We need the upright that a torch arm swivels on. Its foot stands on a 6 mm steel plate, whose top is the datum. Four M6 countersunk screws come up through that plate, 20 mm either side of the axis in both directions, and reach 8 mm above it.

The arm's holder has a 30 mm bore and a flat foot 42 mm across. The foot rests on your part 10 mm above the datum and turns there by hand. The bore is closed 84 mm above the datum, and the heads of two M5 screws hang 5 mm down from its closed end. An M4 screw in the holder, 69 mm up, ends 13.5 mm from the axis; it must stop the holder from lifting off, at any angle. The holder is then clamped tight round the post.

The arm's weight and a 100 N pull on a hose add up to 32 N m of bending at the foot. Outdoors and workshop use, 3,000 a year.

The holder's bore sets the shaft at 29.95 mm. Bending is light for that size: 32 N m on 2,640 mm³ is 12 MPa, so the post stays stiff under the arm.

The foot is a flange 76 mm across and 10 mm thick, which also gives the holder its resting face at the right height. It reaches past the screws, which sit 28 mm from the axis, and the M6 threads run right through it. Its rim is bevelled.

A 76 mm flange on a 30 mm shaft would turn most of a solid bar into chips. So the blank is forged with its flange in C45, then turned all over. Left bare, it would rust outdoors and bind in the holder, and paint is too thick for the 0.05 mm of play. It is therefore zinc-plated after turning, 8 µm thick, which brings the shaft to 29.966 mm and leaves 0.034 mm. The model shows the sizes before plating.

A groove 26 mm across and 4.4 mm wide, centred 69 mm up, takes the tip of the holder's M4 screw. The holder turns freely but cannot lift off. The shaft ends at 77 mm, 7 mm short of the closed bore and 2 mm below the screw heads in it, with a chamfer to lead the holder on.

The model, in build123d:

```python
"""Post."""

from collections import namedtuple
from build123d import *

UP = (0, 0, 1)
PITCH = {3: 0.5, 4: 0.7, 5: 0.8, 6: 1, 8: 1.25, 10: 1.5}
Drilling = namedtuple("Drilling", "at along d depth tap tap_depth pitch sink reamed", defaults=(0, 0, 0, 0, False))
Groove = namedtuple("Groove", "d start end")


def tapped(at, along, size, length, pitch=None):
    """A tapped hole, drilled three pitches deeper than its thread."""
    pitch = pitch or PITCH[size]
    return Drilling(at, along, round(size - pitch + 0.01, 1), length + 3 * pitch, size, length, pitch)


ROOF_Z = 120
SADDLE_T = 6
POST_Z = ROOF_Z + SADDLE_T
POST_D = 30  # the holder's bore; the shaft is turned 0.05 mm under it, then zinc-plated 8 µm thick
FLANGE_D = 76
FLANGE_T = 10
POST = [(FLANGE_D, 0), (FLANGE_D, FLANGE_T - 3), (FLANGE_D - 6, FLANGE_T), (POST_D - 0.05, FLANGE_T), (POST_D - 0.05, 76), (POST_D - 2, 77)]
POST_SCREWS = [(x, y) for x in (-20, 20) for y in (-20, 20)]  # from below
POST_HOLES = [tapped((x, y, 0), UP, 6, 12) for x, y in POST_SCREWS]
BAR_Z = 187
POST_KEEPER_Z = 8
POST_GROOVE = Groove(26, BAR_Z + POST_KEEPER_Z - POST_Z - 2.2, BAR_Z + POST_KEEPER_Z - POST_Z + 2.2)


def outline(corners, plane=Plane.XY, inset=0):
    """A polygon with rounded corners."""
    flat = [corner[:2] for corner in corners]
    clockwise = sum(a[0] * b[1] - a[1] * b[0] for a, b in zip(flat, flat[1:] + flat[:1])) < 0
    with BuildSketch(plane) as sketch:
        Polygon(*(flat[::-1] if clockwise else flat), align=None)
        for x, y, *radius in corners:
            if radius:
                fillet(sketch.vertices().sort_by_distance((x, y, 0))[0], radius[0])
        if inset:
            offset(amount=-inset, kind=Kind.INTERSECTION)
    return sketch.sketch


def half_section(outside, inside=None, plane=Plane.XY):
    """The half section of a round piece about the plane's normal; solid if it has no inside."""
    inside = inside or [(0, outside[0][1])]
    if inside[0][0] == 0:
        inside = [(0, outside[0][1]), *inside]
    if inside[-1][0] == 0:
        inside = [*inside, (0, outside[-1][1])]
    corners = list(dict.fromkeys((d / 2, z) for d, z in [*outside, *reversed(inside)]))
    return outline(corners, Plane(plane.origin, plane.x_dir, -plane.y_dir))


def turn(outside, inside=None, at=(0, 0, 0), along=UP, mode=Mode.ADD):
    """Revolves a profile about a line."""
    revolve(half_section(outside, inside, Plane(at, z_dir=along)), Axis(at, along), mode=mode)


def straight(d, start, end):
    return [(d, start), (d, end)]


def cut_grooves(*grooves, inside=False):
    for groove in grooves:
        if inside:
            turn(straight(*groove), mode=Mode.SUBTRACT)
        else:
            turn(straight(groove.d + 30, groove.start, groove.end), straight(*groove), mode=Mode.SUBTRACT)


def drill(*holes):
    """Drilled holes with their points; threads are plain, at the major diameter."""
    cuts = []
    for hole in holes:
        if hole.tap:
            mouth = [(hole.tap, -0.5), (hole.tap, hole.tap_depth), (hole.d, hole.tap_depth)]
        elif hole.sink:
            mouth = [(hole.sink, 0), (hole.d, (hole.sink - hole.d) / 2)]
        else:
            mouth = [(hole.d, -0.5)]
        section = half_section([*mouth, (hole.d, hole.depth), (0, hole.depth + 0.3 * hole.d)], plane=Plane(hole.at, z_dir=hole.along))
        cuts.append(Solid.revolve(section.face(), 360, Axis(hole.at, hole.along)))
    add(cuts, mode=Mode.SUBTRACT)


with BuildPart() as post:
    turn(POST)
    cut_grooves(POST_GROOVE)
    drill(*POST_HOLES)

result = post.part
```
